Two shafts stand end to end on one vertical axis in a toy's gearbox and turn at different speeds. This gear drives the upper one. Heights are in mm from the lower shaft's tip.

1. Lower shaft: 2.0 mm steel, 202 rpm. It supports the gear from below. A clip on it reaches up to -3.15.
2. Upper shaft: 2.0 mm steel with a knurled end, its foot at +0.9. The gear must carry and centre its foot and drive it at 52 rpm. A 2.2 mm bearing at +48.4 keeps it upright.
3. Driver: acetal pinion, 16 teeth, module 0.5, 20°, shift +0.3, cut deep to a root circle of 6.8 mm for a mate with long teeth, 117 rpm, axis 13 mm away, teeth from -3.9 to -0.1.
4. The gearbox roof has a 5.55 mm hole from +0.2 to +3.0, which is the gear's side bearing.
5. In a jam the upper shaft takes up to 195 mN m.
6. 200,000 a year, greased.

With 16 teeth at 13 mm, module 0.5 asks for 36 on this gear, and 117 × 16/36 gives the 52 rpm. The driver is acetal, so this one is moulded in nylon.

It has a blind bore at each end. The lower one, 2.15 mm, turns freely on the lower shaft and ends on its tip. The upper one, 1.98 mm and 6 mm deep, is pressed on the knurl. A web of 0.9 mm separates them. That web shouldn't take a press's force, so the shaft goes in before the gear is fitted.

A 5.4 mm hub runs in the roof with 0.15 mm of play, and a wider step below the roof limits the lift to 0.3 mm. The rim is 2.5 mm wide, and the gear's underside clears the clip by 0.25. In a jam its teeth carry 195/9 = 22 N. The underside is sunk 0.7 mm, which gives a pin gate a place where its stub touches nothing.

CAD program (CadQuery, mm):

```python
"""Upright gear. Its hub runs in the gearbox roof, takes the upper shaft (UPRIGHT), and rides on the tip of the lower one (TURRET_SHAFT).
Z = 0 is the gear's underside, 2.9 below that tip. The constants for the heights of roof, gear and shafts count from the floor under the toy."""

import math
import cadquery as cq

BOSS_D = 4.6
PRESS_D = 1.98
LEAD_IN = 0.3
END_PLAY = 0.3
MODULE, PRESSURE_ANGLE, SHIFT, THINNING, FACE = 0.5, 20, 0.3, 0.04, 2.5
LONG_ADDENDUM = 1.25
GEAR_BORE = 2.15
WEB_SINK = 0.7  # a wheel's back is sunk, so that the stub of its gate touches nothing
ARM_SECOND = (16, 36)
GEARBOX_ROOF = 48
UPRIGHT_GEAR_Z = 44.9
TURRET_SHAFT_TOP = 47.8
UPRIGHT_Z = 48.7


def tan(degrees):
    return math.tan(math.radians(degrees))


def polar(r, degrees):
    return r * math.cos(math.radians(degrees)), r * math.sin(math.radians(degrees))


def turned(profile):
    """A profile of (radius, height) points revolved about Z."""
    return cq.Workplane("XZ").polyline(profile).close().revolve(360, (0, 0, 0), (0, 1, 0))


def bore(d, mouth, end):
    """A hole along Z from its mouth to its end, with a lead-in chamfer."""
    r = d / 2
    neck = mouth + math.copysign(LEAD_IN, end - mouth)
    return turned([(0, mouth), (r + LEAD_IN, mouth), (r, neck), (r, end), (0, end)])


IDLER_TOP = GEARBOX_ROOF - END_PLAY
UPRIGHT_HUB_D = 5.4


def involute(angle):
    return math.tan(angle) - angle


def half_tooth(teeth, shift, r):
    """Half the angle that a tooth takes up at the radius r."""
    alpha = math.radians(PRESSURE_ANGLE)
    base = MODULE * teeth / 2 * math.cos(alpha)
    at_pitch = (math.pi / 2 + 2 * shift * math.tan(alpha) - THINNING / MODULE) / teeth
    return at_pitch + involute(alpha) - involute(math.acos(min(base / r, 1)))


def wheel(teeth, face, shift=-SHIFT, addendum=LONG_ADDENDUM, dedendum=1.25):
    """An involute spur gear from Z = 0 up, with a tooth on +X."""
    pitch = MODULE * teeth / 2
    root, tip = pitch + MODULE * (shift - dedendum), pitch + MODULE * (shift + addendum)
    foot = pitch * math.cos(math.radians(PRESSURE_ANGLE))
    middle = (foot + tip) / 2

    def flank(r, s, n):
        return polar(r, 360 * n / teeth + s * math.degrees(half_tooth(teeth, shift, r)))

    outline = cq.Workplane("XY").moveTo(*flank(root, -1, 0))
    for k in range(teeth):
        if k > 0:
            outline = outline.lineTo(*flank(root, -1, k))
        outline = (
            outline.lineTo(*flank(foot, -1, k))
            .threePointArc(flank(middle, -1, k), flank(tip, -1, k))
            .lineTo(*flank(tip, 1, k))
            .threePointArc(flank(middle, 1, k), flank(foot, 1, k))
            .lineTo(*flank(root, 1, k))
        )
    return outline.close().extrude(face)


def web_radii(teeth, hub_d):
    return hub_d / 2 + 0.3, MODULE * teeth / 2 - 1.8


def sunk_web(teeth, hub_d):
    """The hollow in a wheel's back, between its hub and its rim."""
    inner, outer = web_radii(teeth, hub_d)
    return turned([(inner, 0), (inner + 0.2, WEB_SINK), (outer - 0.2, WEB_SINK), (outer, 0)])


top = UPRIGHT_Z + 6 - UPRIGHT_GEAR_Z
collar_top = IDLER_TOP - UPRIGHT_GEAR_Z
hub_r = UPRIGHT_HUB_D / 2
hub = turned([
    (0, FACE),
    (hub_r + 1, FACE),
    (hub_r + 1, collar_top),
    (hub_r, collar_top),
    (hub_r, top - 4),
    (hub_r - 4 * tan(3), top),
    (0, top),
])

result = (
    wheel(ARM_SECOND[1], FACE)
    .cut(sunk_web(ARM_SECOND[1], BOSS_D))
    .union(hub)
    .cut(bore(GEAR_BORE, 0, TURRET_SHAFT_TOP - UPRIGHT_GEAR_Z))
    .cut(bore(PRESS_D, top, UPRIGHT_Z - UPRIGHT_GEAR_Z))
)
```
